A toy quadcopter of about 56 g stands on this half of its ball-shaped cage and hangs in it by its four motor pods. Datum: centre of the seam, z toward the floor, sizes in mm.

- Pods: spigots 6.6 across at (±35.5, ±33.5), from z 13.8 to 15.5, with pilots for 1.2 x 4 screws (head 2.3 x 1).
- Upper half: outer radius 78.5, a football's lattice to be continued. Its ring wraps this rim from radius 78.6, 1.5 deep.
- Its posts, 3 across at the root and 2.6 at the seam, end there at radius 75, 48.2° to either side of ±x; the same screws enter them from this side.
- Its hooks, 1.4 wide, 1.2 thick and 4.45 long, barbs inward at 3.15: inner faces at radius 76, 6.5° to either side of ±x, and at radius 75 on ±y.
- Room: radius 90, height 72. Both halves: 14 g at most.
- A fall of 1 m brings 0.55 J.
- No mould slides.

Four thin webs carry the craft. Each runs 27 mm from a screw socket at the rim to a 9 mm cup under a pod, and is 1.35 mm thick at its floor-side edge, thinning toward the seam for draft. The cup's bore is 6.8 mm, so the spigot locates the pod and the screw only clamps.

PP keeps the half light and lets it fold in a hard fall, since 1.1 mm struts cannot take 0.55 J elastically. It is injection moulded in one piece, drawn along z, with the mould reaching webs and wells through the windows.

- A flat ring of 87.4 mm at z 65 is the foot.
- Each rim socket has a 1 mm floor under the screw head and a 2.5 mm well for the head and driver. The well breaks out under the upright as a notch.
- Six eyes, 3 mm deep, take the hooks with 0.1 mm of play at each side and 0.15 mm behind the barb. Bevelled mouths lead them in.

The model, in CadQuery:

```python
"""Lower cage. Drawn pole up, like the upper half; it is turned over in the product."""

import itertools
import math
import cadquery as cq

DRAFT = 0.7
WALL = 0.85  # floor of each cup, and reach of each eye inward of its hook
PLAY = 0.1
LATCH_PLAY = 0.15  # behind each catch
CAGE_H = 130
BALL_R = 78.5
STRUT_T = 1.1  # light enough to fly: the lattice takes a knock by folding, and is a spare part after hard ones
STRUT_W = 2.4
END_STRUT_W = 3.2  # the struts that carry an end ring
UPRIGHT_W = 3.6
RING_H = 3
END_RING_D = 87.4
END_RING_W = 2.6
POST_R = 75  # posts and sockets behind the four uprights at the arms
SOCKET_D = 4.3
SOCKET_FLOOR = 1
SOCKET_WELL = 2.5  # for the head of a cage screw
CAGE_SCREW_D = 1.2
NOTCH = (2.1, 14.5)  # where the well breaks out under the upright: width, height
WELL_END = 23
RIB_R = 75  # ribs behind the nose and tail uprights
RIB_W = 3
RIB_TOP = 17.6
LUG_R = 76  # two lugs on each side of the equator ring
LUG_ANGLE = 6.5
HOOK = (1.4, 1.2, 0.75, 0.35)  # snap hook under each rib and lug: width, thickness at the root and at the barb, barb
HOOK_HEAD = 1.3
EYE = (RIB_W, 3)  # the lower half's eye for it: width, depth
WEB_T = 1.2
WEB_TOP = -2.5
CUP_D = 9
CUP_LOW = -17.4
MOTOR_X = 35.5
MOTOR_Y = 33.5
POD_LOW = -13.8
FOOT_D = 6.6  # spigot under each pod, screwed into its cup
FOOT_L = 1.7
CUP_SEAT = POD_LOW - FOOT_L - WALL  # under the head of a cup's screw
CENTRE = CAGE_H / 2
INNER_R = BALL_R - STRUT_T
PHI = (1 + math.sqrt(5)) / 2
CORNERS = [(-1, -1), (-1, 1), (1, 1), (1, -1)]  # signs of x and y
LEAN = math.tan(math.radians(DRAFT))


def stud(d, start, end, draft=DRAFT):
    """A round post or core pin, d across at the height start, that narrows toward end."""
    length = abs(end - start)
    foot = cq.Vector(0, 0, start)
    way = cq.Vector(0, 0, math.copysign(1, end - start))
    if draft:
        solid = cq.Solid.makeCone(d / 2, d / 2 - length * math.tan(math.radians(draft)), length, foot, way)
    else:
        solid = cq.Solid.makeCylinder(d / 2, length, foot, way)
    return cq.Workplane(obj=solid)


def frustum(a, b):
    """The solid between two polygons, with flat sides."""
    sides = [[p, q, s, r] for p, q, r, s in zip(a, a[1:] + a[:1], b, b[1:] + b[:1])]
    faces = [
        cq.Face.makeFromWires(cq.Wire.makePolygon([cq.Vector(p) for p in corners], close=True))
        for corners in (a, b, *sides)
    ]
    return cq.Workplane(obj=cq.Solid.makeSolid(cq.Shell.makeShell(faces)))


def block(x, y, start, end, draft=DRAFT):
    """A rib or pocket, x by y at the height start, that narrows toward end."""
    less = abs(end - start) * math.tan(math.radians(draft))
    return frustum(*[[(sx * (x / 2 - off), sy * (y / 2 - off), z) for sx, sy in CORNERS] for z, off in ((start, 0), (end, less))])


def seat(d, start, end, lead=0.2):
    """A straight bore with a lead-in at its mouth."""
    mouth = stud(d + 2 * lead, start, start + math.copysign(lead, end - start), 45)
    return stud(d, start, end, 0).union(mouth)


def cyclic(*rows):
    return [cq.Vector(p) for p in sorted({tuple(s * row[(k + i) % 3] for i, s in enumerate(signs)) for row in rows for k in range(3) for signs in itertools.product((1, -1), repeat=3)})]


def turn(angle):
    return cq.Location((0, 0, 0), (0, 0, 1), angle)


def at(locations, part):
    """Copies of a part at those locations."""
    return cq.Workplane().newObject([part.val().moved(place) for place in locations])


NODES = [v.normalized() * (BALL_R - STRUT_T / 2) for v in cyclic((0, 3 * PHI, 1), (1, 2 * PHI, 2 + PHI), (PHI, 2 * PHI + 1, 2))]
CELLS = [(v.normalized(), n) for n, rows in ((5, [(0, PHI, 1)]), (6, [(1, 1, 1), (PHI, 0, 1 / PHI)])) for v in cyclic(*rows) if v.z >= 0]
POST_ANGLE = math.degrees(math.atan2(2 + PHI, 2 * PHI))
POSTS = [turn(a) for a in (POST_ANGLE, 180 - POST_ANGLE, 180 + POST_ANGLE, -POST_ANGLE)]
RIBS = [turn(a) for a in (90, -90)]
LUGS = [turn(side + s * LUG_ANGLE) * cq.Location((LUG_R, 0, 0)) for side in (0, 180) for s in (-1, 1)]
HOOKS = [*LUGS, *[way * cq.Location((RIB_R, 0, 0)) for way in RIBS]]
HOOK_CATCH = EYE[1] + LATCH_PLAY


def cell_walls(centre, count):
    """The planes round one window, as inward normal and distance from the ball's centre."""
    across = cq.Plane((0, 0, 0), normal=centre)
    nodes = sorted(sorted(NODES, key=centre.dot)[-count:], key=lambda v: math.atan2(v.dot(across.yDir), v.dot(across.xDir)))
    walls = []
    for a, b in zip(nodes, nodes[1:] + nodes[:1]):
        normal, lean = a.cross(b).normalized(), cq.Vector(0, 0, LEAN)
        width = END_STRUT_W if max(a.z, b.z) > CENTRE else STRUT_W
        if a.z * b.z < -1:  # an upright narrows toward the equator for draft
            normal, width = (normal - lean).normalized(), UPRIGHT_W
        elif abs(a.z) + abs(b.z) < 1:  # the bar along the equator at each side
            width = RING_H
        elif abs(normal.z) < 0.35:  # a steep strut has its sides along the mould's draw
            level = cq.Vector(a.y - b.y, b.x - a.x, 0).normalized()
            normal = (level * math.copysign(1, level.dot(normal)) + lean).normalized()
        walls.append((normal, normal.dot(a + b) / 2 + width / 2))
    return walls


def cell_corners(centre, walls, depth):
    corners = []
    for (m, g), (n, h) in zip(walls, walls[1:] + walls[:1]):
        corner = n.cross(centre) * g + centre.cross(m) * h + m.cross(n) * depth
        corners.append(corner * (1 / m.dot(n.cross(centre))))
    return corners


def window(centre, count):
    walls = cell_walls(centre, count)
    return frustum(*[cell_corners(centre, walls, depth) for depth in (0.8 * BALL_R, 1.1 * BALL_R)])


def ball(radius, top):
    """A half ball, cut off at that height."""
    return cq.Workplane().sphere(radius, angle1=0, angle2=math.degrees(math.asin(top / radius)))


def dome():
    """Half of the lattice with its end ring, pole up."""
    windows = cq.Workplane().newObject([window(*cell).val() for cell in CELLS])
    ring = (
        cq.Workplane(cq.Plane((0, 0, CENTRE), (-1, 0, 0), (0, 0, -1)))
        .circle(END_RING_D / 2)
        .circle(END_RING_D / 2 - END_RING_W)
        .extrude(STRUT_T)
    )
    return ball(BALL_R, CENTRE).cut(ball(INNER_R, CENTRE)).cut(windows).union(ring)


def post(d, height):
    """A round post that is tied back to its upright."""
    tie = block(BALL_R - POST_R, min(d, UPRIGHT_W), height, 0)
    return (
        stud(d - 2 * height * LEAN, 0, height, -DRAFT)
        .translate((POST_R, 0, 0))
        .union(tie.translate(((POST_R + BALL_R) / 2, 0, 0)))
        .intersect(ball(BALL_R - STRUT_T / 3, CENTRE))
    )


def rib():
    body = frustum(*[[(x, s * (RIB_W / 2 + z * LEAN), z) for x, s in ((RIB_R + z * LEAN, -1), (RIB_R + z * LEAN, 1), (BALL_R, 1), (BALL_R, -1))] for z in (0, RIB_TOP)])
    return body.intersect(ball(BALL_R - STRUT_T / 3, CENTRE))


def web_planes():
    """A level plane on each cup's axis, with x outward to its socket."""
    angle = math.radians(POST_ANGLE)
    x, y = POST_R * math.cos(angle) - MOTOR_X, POST_R * math.sin(angle) - MOTOR_Y
    planes = [cq.Plane((sx * MOTOR_X, sy * MOTOR_Y, 0), (sx * x, sy * y, 0), (0, 0, 1)) for sx, sy in CORNERS]
    return planes, math.hypot(x, y)


planes, span = web_planes()
outline = (
    cq.Workplane("XZ")
    .polyline([(0, -POD_LOW), (CUP_D / 2, -POD_LOW), (span - SOCKET_D / 2, -WEB_TOP), (span, -WEB_TOP), (span, -CUP_LOW), (0, -CUP_LOW)])
    .close()
    .extrude(WEB_T, both=True)
)
web = (
    block(span, WEB_T + 0.15, -CUP_LOW, 0)
    .translate((span / 2, 0, 0))
    .intersect(outline)
    .union(stud(CUP_D, -CUP_LOW, -POD_LOW))
    .cut(seat(FOOT_D + 2 * PLAY, -POD_LOW, -POD_LOW + FOOT_L))
    .cut(stud(CAGE_SCREW_D + 2 * PLAY, -POD_LOW, -CUP_SEAT, 0))
    .cut(stud(SOCKET_WELL, -CUP_SEAT, -CUP_LOW, 0))
)

screw = stud(CAGE_SCREW_D + 2 * PLAY, 0, SOCKET_FLOOR, 0).translate((POST_R, 0, 0))
well = stud(SOCKET_WELL, SOCKET_FLOOR, WELL_END, -0.55).translate((POST_R, 0, 0))
notch = block(SOCKET_D, NOTCH[0], WELL_END, NOTCH[1]).translate((POST_R + SOCKET_D / 2, 0, 0))

# eyes for the upper half's hooks
eye = cq.Workplane("XY", origin=(-WALL, 0, 0)).box(WALL + BALL_R - LUG_R - 0.3, *EYE, centered=(False, True, False))
pocket = block(HOOK[1] + PLAY, HOOK[0] + 2 * PLAY, 0, HOOK_CATCH + HOOK_HEAD + 0.3, 0.5).translate((HOOK[1] / 2, 0, 0))
lead_in = block(HOOK[1] + PLAY + 0.4, HOOK[0] + 2 * PLAY + 0.4, 0, 0.3, 40).translate((HOOK[1] / 2, 0, 0))

result = (
    dome()
    .union(at([cq.Location(p) for p in planes], web))
    .union(at(POSTS, post(SOCKET_D, -CUP_LOW)))
    .cut(at(POSTS, screw))
    .cut(at(POSTS, well))
    .cut(at(POSTS, notch))
    .union(at(RIBS, rib()))
    .union(at(HOOKS, eye))
    .cut(at(HOOKS, pocket))
    .cut(at(HOOKS, lead_in))
)
```
